Design the base that carries a slewing robot column on two rails. Datum: the rails' top and the slew axis.

- Rails: 180 wide, centred at x ±215. Four M20 clamp screws pass at x ±90, y ±398, about 32 kN each.
- Guide shoes, 94 x 120 x 25, hang beside the rails at x ±352, y ±307. Each has two M16 threads, at x ±372, y ±272 and at x ±332, y ±342.
- Slew reducer: its fixed face lies at 390, with a 200 spigot 6 long, twelve M16 threads on a 340 circle and, between two of them at x 170, a reamed hole for a 12 mm pin. Its case, 590 across, turns 4 above that face. A 25 mm stop pin at radius 268 reaches 13 below the face, sweeps ±147° and ends on 30 x 14 pads.
- A socket plate, 322 x 186, sits at x -418, centred 160 up, on four M6 screws at y ±148, 80 and 240 up. Its cables rise into the reducer's 110 bore.
- A 12 mm pin, dropped plumb through the turntable at x -315, finds the slew's zero in the base.

Loads: 23 kN down, 8.3 kN m tilting, 7.3 kN m slewing torque. The robot is hauled along the rails by a hoist, with the clamp screws slack and its arm turned along the rails: across them its weight holds only 23 x 0.305 = 7.0 kN m. Slurry drips here. Two a year.

Height, a hollow middle and a side box for sockets in one stiff piece suggest a casting, and at two a year that means sand-cast grey iron. One core, open to the floor, forms drum, neck and box; the outside has 1° draft. In sharp inner corners a casting tends to shrink and crack, so fillets of 8 run along the feet of drum and box on the plate, clear of pads and screw heads. Drum and box meet more openly, at about 127° down the sides, where such a fillet fills only 1 mm. There, and in the low corners round the pads and beside the box's front, the patternmaker lays the fillets in wax, and they aren't drawn.

The plate is 860 square and 55 thick, with 60 mm corner pads for the shoe screws. A 734 drum with walls of about 24 to 28 carries the tilting moment down to the plate. The neck narrows to about 600, just over the reducer's case.

Its roof is 48 thick: the stop groove takes 14 and leaves 34. The M16 screws go in from inside, through the open bottom, so nothing stands up under the turning case. A diamond pin clocks the reducer, while the 200 bore centres it.

Small holes drain the groove and the face under the reducer, and others let oil down to the rails. Each end has an M20 thread for the hoist's eye.

The model, in FreeCAD:

```python
"""Base."""

import math
import FreeCAD as App
import Part
from FreeCAD import Vector

UP, DOWN, AHEAD, BACK, LEFT = (Vector(*v) for v in ((0, 0, 1), (0, 0, -1), (1, 0, 0), (-1, 0, 0), (0, 1, 0)))
WIDE_PLAY = 0.2
SMALL_HOLE = 6.6
THREAD = {6: (1, 5, 6.6, 11.5), 16: (2, 14, 17.5, 26), 20: (2.5, 17.5, 22, 33)}  # pitch, tap drill, clearance hole, counterbore
DOWEL, DOWEL_FIT = {12: 40}, 0.02  # ISO 2338: each size's length; its holes are reamed so much under or over


def grid(xs, ys, zs):
    return [Vector(x, y, z) for x in xs for y in ys for z in zs]


def both(*values):
    return [s * v for v in values for s in (-1, 1)]


def ring(pcd, count, z=0):
    """A bolt circle about Z; it starts half a step from X."""
    angles = [math.radians((k + 0.5) * 360 / count) for k in range(count)]
    return [Vector(pcd / 2 * math.cos(a), pcd / 2 * math.sin(a), z) for a in angles]


DOG, STOP_PAD = 25, (30, 14)  # the end stops of the slew: a hardened pin, and a pad at each end of its groove
SLEW_SEAT = 390  # the base frame, above the rails
SLEW_PILOT, SLEW_PCD, SLEW_DOG_R = 200, 340, 268
SLEW_RANGE = 145
OVERTRAVEL = 2  # from the ends of the controller's range to the stops
DRAFT = 1
RAIL_X, RAIL_WIDE, RAIL_HIGH = 215, 180, 130
CLAMP_Y = 398
BASE_HALF, BASE_CORNER, BASE_PLATE, BASE_PAD, BASE_WALL = 430, 75, 55, 60, 24
BASE_BREAK = 1.5  # round the plate and the neck, wide enough for the casting's scatter
BASE_FILLET = 8  # at the feet of drum and box; the wide and the low inner corners get theirs in wax on the pattern
DRUM_D, DRUM_HIGH, NECK_D = 734, 305, 602
BOX_X, BOX_HALF, BOX_HIGH, SOCKET_X, SOCKET_Z = -436, 222, 295, -418, 160
BOX_PAD = ((-408, -326), 135, 315)
SOCKET_POINTS = grid([SOCKET_X], both(148), [SOCKET_Z - 80, SOCKET_Z + 80])
SHOE = (94, 120, 25)
SHOE_PLAY = 0.3
SHOE_Y = 307
SHOE_X = RAIL_X + RAIL_WIDE / 2 + SHOE_PLAY + SHOE[0] / 2
SHOE_HOLES = [Vector(20, -35, 0), Vector(-20, 35, 0)]
SHOE_POINTS = [Vector(i * (SHOE_X + h.x), j * (SHOE_Y + h.y), 0) for i in (-1, 1) for j in (-1, 1) for h in SHOE_HOLES]
JACK_HOLES = grid(both(269), both(384), [BASE_PAD])
OIL_HOLES, DRAINS = grid(both(180), both(395), [BASE_PLATE]), ring(480, 4, SLEW_SEAT)
GROOVE_DRAINS = ring(520, 2, SLEW_SEAT - STOP_PAD[1])
MILL_R = 12
SLEW_ZERO = (12.02, -315)


def bore(d, z0, z1, points, way=UP):
    """Cylinders from z0 to z1 along the way, measured from each point."""
    return [Part.makeCylinder(d / 2, z1 - z0, p + way * z0, way) for p in points]


def clearance(points, way, m, grip, sunk, fitted=0):
    _, _, hole, sink = THREAD[m]
    return bore(fitted or hole, 0, grip, points, way) + bore(sink, grip, grip + sunk, points, way)


def tapped(points, way, m, length, grip):
    """Blind threads for the pattern, with the tap drill two pitches deeper."""
    pitch, drill = THREAD[m][:2]
    depth = math.ceil(length - grip + 1.5 * pitch)
    return bore(m, -depth, 0, points, way) + bore(drill, -depth - math.ceil(2 * pitch), -depth, points, way)


def pressed(points, way, d, proud, spare=2):
    return bore(d - DOWEL_FIT, proud - DOWEL[d] - spare, 0, points, way)


def stop_angle():
    """Where a stop pad's centre lies, for the dog to meet it at the end of the travel."""
    return SLEW_RANGE + OVERTRAVEL + 2 * math.degrees(math.asin((DOG + STOP_PAD[0]) / 4 / SLEW_DOG_R))


def stop_groove(z):
    end, half = math.radians(stop_angle()), (STOP_PAD[0] + WIDE_PLAY) / 2
    outer, inner = SLEW_DOG_R + half, SLEW_DOG_R - half

    def at(r, angle):
        return Vector(r * math.cos(angle), r * math.sin(angle), 0)

    arcs = [
        Part.Arc(at(outer, -end), at(outer, 0), at(outer, end)),
        Part.Arc(at(outer, end), at(SLEW_DOG_R, end) + at(half, end + math.pi / 2), at(inner, end)),
        Part.Arc(at(inner, end), at(inner, 0), at(inner, -end)),
        Part.Arc(at(inner, -end), at(SLEW_DOG_R, -end) + at(half, -end - math.pi / 2), at(outer, -end)),
    ]
    groove = Part.Face(Part.Wire([arc.toShape() for arc in arcs])).extrude(UP * STOP_PAD[1])
    return groove.translated(Vector(0, 0, z - STOP_PAD[1]))


def outline(points, radii=0):
    """A closed wire through the points, with rounded corners: one radius for all, or one for each."""
    if not isinstance(radii, (tuple, list)):
        radii = [radii] * len(points)
    corners = []
    for k, (p, r) in enumerate(zip(points, radii)):
        if not r:
            corners.append((p,))
            continue
        u = (points[k - 1] - p).normalize()
        v = (points[(k + 1) % len(points)] - p).normalize()
        half = u.getAngle(v) / 2
        run = r / math.tan(half)
        middle = p + (u + v).normalize() * (r / math.sin(half) - r)
        corners.append((p + u * run, middle, p + v * run))
    edges = []
    for k, corner in enumerate(corners):
        edges.append(Part.LineSegment(corners[k - 1][-1], corner[0]).toShape())
        if len(corner) == 3:
            edges.append(Part.Arc(*corner).toShape())
    return Part.Wire(edges)


def drafted(points, z, high, taper, radius=0):
    """A prism on a counterclockwise outline, narrowing upwards."""
    inset = high * math.tan(math.radians(taper))
    low = [Vector(x, y, z) for x, y in points]
    top = []
    for k, p in enumerate(low):
        u = (p - low[k - 1]).normalize()
        v = (low[(k + 1) % len(low)] - p).normalize()
        top.append(p + (UP.cross(u) + UP.cross(v)) * (inset / (1 + u.dot(v))) + UP * high)
    return Part.makeLoft([outline(low, radius), outline(top, radius - inset if radius else 0)], True, True)


def rectangle(x, y):
    return [(x[0], -y), (x[1], -y), (x[1], y), (x[0], y)]


def window(y, z, x, deep, radius=MILL_R):
    """A rounded opening through the wall, from x so deep along X."""
    points = [Vector(x, -y, z[0]), Vector(x, y, z[0]), Vector(x, y, z[1]), Vector(x, -y, z[1])]
    return Part.Face(outline(points, radius)).extrude(AHEAD * deep)


def turned(points, radii):
    """A profile of radii and heights, revolved about Z."""
    return Part.Face(outline([Vector(x, 0, z) for x, z in points], radii)).revolve(Vector(0, 0, 0), UP, 360)


def base_skin():
    a, b = BASE_HALF, BASE_HALF - BASE_CORNER
    lean = math.tan(math.radians(DRAFT))
    drum_top = DRUM_D / 2 - lean * (DRUM_HIGH - BASE_PLATE)
    foot, side = BASE_PLATE - 0.3, BOX_HALF - 1.6  # the fillets run out just under the faces of plate and box
    drum = turned([(0, 30), (DRUM_D / 2 + 16, 30), (DRUM_D / 2 + 16, foot), (DRUM_D / 2, foot), (drum_top, DRUM_HIGH), (NECK_D / 2, DRUM_HIGH),
                   (NECK_D / 2 - 2, SLEW_SEAT), (0, SLEW_SEAT)], [0, 0, 0, BASE_FILLET, 32, 5, 0, 0])
    plate = drafted([(a, b), (b, a), (-b, a), (-a, b), (-a, -b), (-b, -a), (b, -a), (a, -b)], 0, BASE_PLATE, DRAFT)
    plate = plate.makeChamfer(BASE_BREAK, [e for e in plate.Edges if e.CenterOfMass.z > BASE_PLATE - 1])
    # corner pads
    pad = drafted([(230, a - 3), (230, 320), (320, 230), (a - 3, 230), (a - 3, b - 1), (b - 1, a - 3)], BASE_PLATE, BASE_PAD - BASE_PLATE, 10)
    pads = [pad.rotated(Vector(0, 0, 0), UP, angle) for angle in range(0, 360, 90)]
    box = drafted(rectangle((BOX_X, -200), BOX_HALF), 0, BOX_HIGH, DRAFT)
    box = box.makeChamfer(24, [e for e in box.Edges if e.CenterOfMass.z > BOX_HIGH - 1])
    wide = side + 20  # a bar inside box and plate, of which only the fillets along the box's sides show
    section = [(-wide, 30), (wide, 30), (wide, foot), (side, foot), (side, 80), (-side, 80), (-side, foot), (-wide, foot)]
    bar = Part.Face(outline([Vector(5 - BASE_HALF, y, z) for y, z in section], BASE_FILLET)).extrude(AHEAD * 165)
    box_pad = drafted(rectangle(*BOX_PAD[:2]), BOX_HIGH, BOX_PAD[2] - BOX_HIGH, 10, MILL_R)
    return drum.fuse([plate] + pads + [box, bar, box_pad]).removeSplitter()


def base_room():
    """The cored room, and the window for the sockets"""
    inside, neck = DRUM_D / 2 - BASE_WALL - 4, NECK_D / 2 - 32
    room = turned([(0, 0), (inside, 0), (inside, DRUM_HIGH - 48), (inside - 20, DRUM_HIGH - 28), (neck, DRUM_HIGH - 28), (neck, SLEW_SEAT - 48),
                   (0, SLEW_SEAT - 48)], [0, 0, 8, 8, 8, 8, 0])
    x, y = SOCKET_X + BASE_WALL, BOX_HALF - BASE_WALL - 4
    box = Part.makeBox(-200 - x, 2 * y, BOX_HIGH - 30, Vector(x, -y, 0))
    box = box.makeFillet(5, [e for e in box.Edges if e.CenterOfMass.z > 1])
    opening = window(132, (SOCKET_Z - 65, SOCKET_Z + 65), SOCKET_X, BASE_WALL)
    recess = window(165, (SOCKET_Z - 97, SOCKET_Z + 97), BOX_X, SOCKET_X - BOX_X, 6)
    return room.fuse([box, opening, recess]).removeSplitter()


def make_base():
    base = base_skin()
    levels = [e for e in base.Edges if e.CenterOfMass.z < 0.001 or e.CenterOfMass.z > SLEW_SEAT - 0.001]
    base = base.makeChamfer(BASE_BREAK, levels)
    base = base.cut(base_room())
    holes = bore(SLEW_PILOT, DRUM_HIGH, SLEW_SEAT, [Vector(0, 0, 0)])
    holes += clearance(ring(SLEW_PCD, 12, SLEW_SEAT), DOWN, 16, 45, 6)
    holes += pressed([Vector(SLEW_PCD / 2, 0, SLEW_SEAT)], UP, 12, DOWEL[12] / 2)
    holes.append(stop_groove(SLEW_SEAT))
    holes += bore(7, -40, 0, GROOVE_DRAINS)
    holes += bore(SLEW_ZERO[0], -15, 0, [Vector(SLEW_ZERO[1], 0, DRUM_HIGH)])
    for s in (-1, 1):  # tow eyes, screwed in for a change of station
        holes += tapped([Vector(0, s * BASE_HALF, BASE_PLATE / 2)], LEFT * s, 20, 30, 0)
    holes += clearance(SHOE_POINTS, UP, 16, 48, 13)
    # ISO 273 fine: the screws take the clamp bars along
    holes += clearance(grid(both(90), both(CLAMP_Y), [-RAIL_HIGH]), UP, 20, RAIL_HIGH + 30, 26, 21)
    holes += bore(22, -BASE_PAD, 0, JACK_HOLES)
    holes += bore(SMALL_HOLE, -BASE_PLATE, 0, OIL_HOLES + DRAINS)  # oil for the rails, and drains under the reducer's seal
    holes += tapped(SOCKET_POINTS, BACK, 6, 16, 6)
    return base.cut(holes)


result = make_base()
Part.show(result)
```
